A rigid side shell of a trunk brace needs something soft between it and the wearer. The shell's inside is 178 mm from the body's middle plane at the pelvis and 130 mm at the chest, with a 16.7 degree slope between; the body takes up 170 and 122 mm. The shell is 405 mm high and reaches from 55 mm ahead of the hip axis to 60 mm behind it. Its slope begins 80 mm above its lower edge and ends 240 mm above it, and its inner face bends there to radii of 116 and 124 mm. Its corners are rounded to 22 mm at the lower front, 28 mm at the upper front and 8 mm at the rear. Screw heads up to 2.8 mm high stand on its inner face, and someone must be able to get at them later. It is worn against clothing for whole sessions indoors. Each brace has a left and a right shell, mirror images of each other but for some holes, so ten liners are needed a year.

Foam sheet, cut flat, follows the shell's gentle bends by itself, so nothing has to be moulded. I take 6 mm: it covers a 2.8 mm screw head with about 3 mm to spare. With the hook-and-loop tape behind it, about 2.5 mm thick when closed, that makes 8.5 mm in the 8 mm between shell and body, and the foam gives the last 0.5 mm.

The blank is 113 mm wide and stops 1 mm inside the shell's straight edges, so that it doesn't curl over the rim. All four corners have the same 24 mm radius. That makes front and rear alike, and one pattern serves the left and the right shell. Only at the shell's upper front corner, which is rounder, does the foam reach 0.2 mm past the edge, too little to curl over. It has no holes. It sits on hook-and-loop tape and pulls off when the screws behind it have to be reached.

CAD program (CadQuery, mm):

```python
"""Side liner, as it lies in the left shell. x counts from the body's middle plane and z from the floor, with the shell's lower edge at 995.
y = 0 is the liner's middle, 2.5 mm behind the hip axis; the wearer faces -y."""

import math
import cadquery as cq

PAD_T = 6
TRUNK_BOTTOM, TRUNK_TOP, TRUNK_FRONT, SIDE_T = 995, 1400, -55, 4
PELVIS, CHEST, WAIST_R = (182, 1075), (134, 1235), 120  # half widths of the side shells, and where their slope begins and ends
WAIST_SLOPE = (PELVIS[0] - CHEST[0]) / (CHEST[1] - PELVIS[1])
SIDE_REAR = 60

WAIST_TURN = math.atan(WAIST_SLOPE)


def waist(grow, bottom, top):
    """The trunk's side line, moved outward by grow: (x, z) of its ends and of the ends of its two bends."""
    lead = WAIST_R * math.tan(WAIST_TURN / 2)
    c, s = math.cos(WAIST_TURN), math.sin(WAIST_TURN)
    low, high = PELVIS[1] - lead, CHEST[1] + lead
    return [
        (PELVIS[0] + grow, bottom),
        (PELVIS[0] + grow, low),
        (PELVIS[0] - WAIST_R + (WAIST_R + grow) * c, low + (WAIST_R + grow) * s),
        (CHEST[0] + WAIST_R - (WAIST_R - grow) * c, high - (WAIST_R - grow) * s),
        (CHEST[0] + grow, high),
        (CHEST[0] + grow, top),
    ]


def side_liner():
    half = (SIDE_REAR - TRUNK_FRONT) / 2 - 1
    outer = waist(-SIDE_T, TRUNK_BOTTOM + 1, TRUNK_TOP - 1)
    inner = waist(-SIDE_T - PAD_T, TRUNK_BOTTOM + 1, TRUNK_TOP - 1)
    return (
        cq.Workplane("XZ")
        .moveTo(*outer[0])
        .lineTo(*outer[1])
        .tangentArcPoint(outer[2], relative=False)
        .lineTo(*outer[3])
        .tangentArcPoint(outer[4], relative=False)
        .lineTo(*outer[5])
        .lineTo(*inner[5])
        .lineTo(*inner[4])
        .tangentArcPoint(inner[3], relative=False)
        .lineTo(*inner[2])
        .tangentArcPoint(inner[1], relative=False)
        .lineTo(*inner[0])
        .close()
        .extrude(half, both=True)
        .edges("|X")
        .fillet(24)
    )


result = side_liner()
```
